Between neighbouring number rings of a pipette's counter sits a small gear. Once per turn of the upper ring it must advance the lower ring by two teeth, and at all other times lock it. Each pipette has two of these gears, stacked on one axle: 200,000 a year.

The axle is 2 mm in diameter and 11.2 mm from the rings' axis. Heights count from the joint between the two rings, which are POM.

- Lower ring: 20 teeth, module 0.8, 20°, from -1.4 to 0 mm.
- Upper ring: two matching teeth from 0.1 to 1.4 mm, then a 17 mm rim to 2.8 mm with one tooth space between those two teeth, then a 17.6 mm band with figures.
- Supports: the lower gear stands on a post at -1 mm. The joints are 7.4 mm apart, and a boss stops the upper gear 6.55 mm above its own joint.

It runs dry indoors at 5 to 40 °C, with only the rings' friction to overcome.

Eight teeth of module 0.8 fit the 11.2 mm axle distance: 0.8 x (20 + 8)/2. The gear is injection moulded in PA6, a different plastic from the POM rings, because like plastics running dry on each other tend to wear and squeak.

All eight teeth are 2 mm tall and reach both rings. Four of them, every other one, go on for 1.4 mm and overlap the upper ring's rim by 1 mm. Between carries two long teeth straddle the rim, so the gear cannot turn. The short tooth between them points under the rim and ends 0.4 mm below it; at full height it would run into the rim.

A 4.3 mm hub brings the height to 7.4 mm, the spacing of the joints, so the two gears carry each other at the right height without spacers. It passes the band of figures with 0.25 mm to spare. The bore is 2.1 mm, free on the axle.

Every step narrows the same way, so one mould half forms all the teeth.

CAD program (OpenSCAD, mm):

```openscad
// Pinion. z = 0 is its underside, 1 mm below the joint between its two rings.

$fn = 96;

DRAFT = 0.5;  // degrees, on the hub
SLOPE = tan(DRAFT);
CLOSE_PLAY = 0.1;
RING_H = 7.4;
MODULE = 0.8;
PINION_TEETH = 8;
BACKLASH = 0.16;
TOOTH_H = 1.4;
TOOTH_GAP = 0.4;
AXLE_D = 2;

step = 360 / PINION_TEETH;
short = 2 * (TOOTH_H - TOOTH_GAP);
eps = 0.01;

function polar(r, angle) = r * [cos(angle), sin(angle)];

// Points of the shallow arc from a through b to c.
function arc(a, b, c, n = 16) =
    let (
        d = 2 * (a.x * (b.y - c.y) + b.x * (c.y - a.y) + c.x * (a.y - b.y)),
        centre = [
            (a * a) * (b.y - c.y) + (b * b) * (c.y - a.y) + (c * c) * (a.y - b.y),
            (a * a) * (c.x - b.x) + (b * b) * (a.x - c.x) + (c * c) * (b.x - a.x)
        ] / d,
        r = norm(a - centre),
        from = atan2(a.y - centre.y, a.x - centre.x),
        to = atan2(c.y - centre.y, c.x - centre.x),
        sweep = (to - from + 540) % 360 - 180
    )
    [for (i = [0:n]) centre + polar(r, from + sweep * i / n)];

// A drafted peg, d across at height wide.
module pin(d, wide, narrow) {
    translate([0, 0, wide])
        cylinder(h = narrow - wide, r1 = d / 2, r2 = d / 2 - SLOPE * (narrow - wide));
}

function root_radius(teeth) = MODULE * (teeth / 2 - 1.25);

function involute(base, r) = let (a = acos(base / r)) tan(a) - a * PI / 180;

// Half the angle of a tooth space at radius r.
function half(pitch, base, r) =
    ((PI * MODULE + BACKLASH) / (4 * pitch) + involute(base, r) - involute(base, pitch)) * 180 / PI;

// Space between 20 degree involute teeth, centred on +x.
module tooth_gap(teeth) {
    pitch = MODULE * teeth / 2;
    base = pitch * cos(20);
    tip = pitch + 1.1 * MODULE;
    root = root_radius(teeth);

    flank = [for (r = [base, (base + tip) / 2, tip]) polar(r, half(pitch, base, r))];
    side = concat(
        [[root, root * tan(half(pitch, base, base))]],
        arc(flank[0], flank[1], flank[2])
    );
    polygon(concat(
        side,
        [[tip + 1, 0]],
        [for (i = [len(side) - 1:-1:0]) [side[i].x, -side[i].y]]
    ));
}

module toothed_wheel() {
    linear_extrude(short + TOOTH_H)
        difference() {
            circle(MODULE * (PINION_TEETH / 2 + 1));
            for (k = [0:PINION_TEETH - 1])
                rotate((k + 0.5) * step)
                    tooth_gap(PINION_TEETH);
        }
}

difference() {
    union() {
        difference() {
            toothed_wheel();
            // every other tooth passes under the upper ring's rim
            translate([0, 0, short])
                linear_extrude(TOOTH_H + eps)
                    for (k = [0:PINION_TEETH / 2 - 1])
                        rotate(2 * k * step)
                            polygon([
                                polar(1, -step / 2), polar(6, -step / 2),
                                polar(6, step / 2), polar(1, step / 2)
                            ]);
        }
        pin(2 * root_radius(PINION_TEETH) - 0.1, short, RING_H);
    }
    translate([0, 0, -eps])
        cylinder(h = RING_H + 2 * eps, d = AXLE_D + CLOSE_PLAY);
}
```
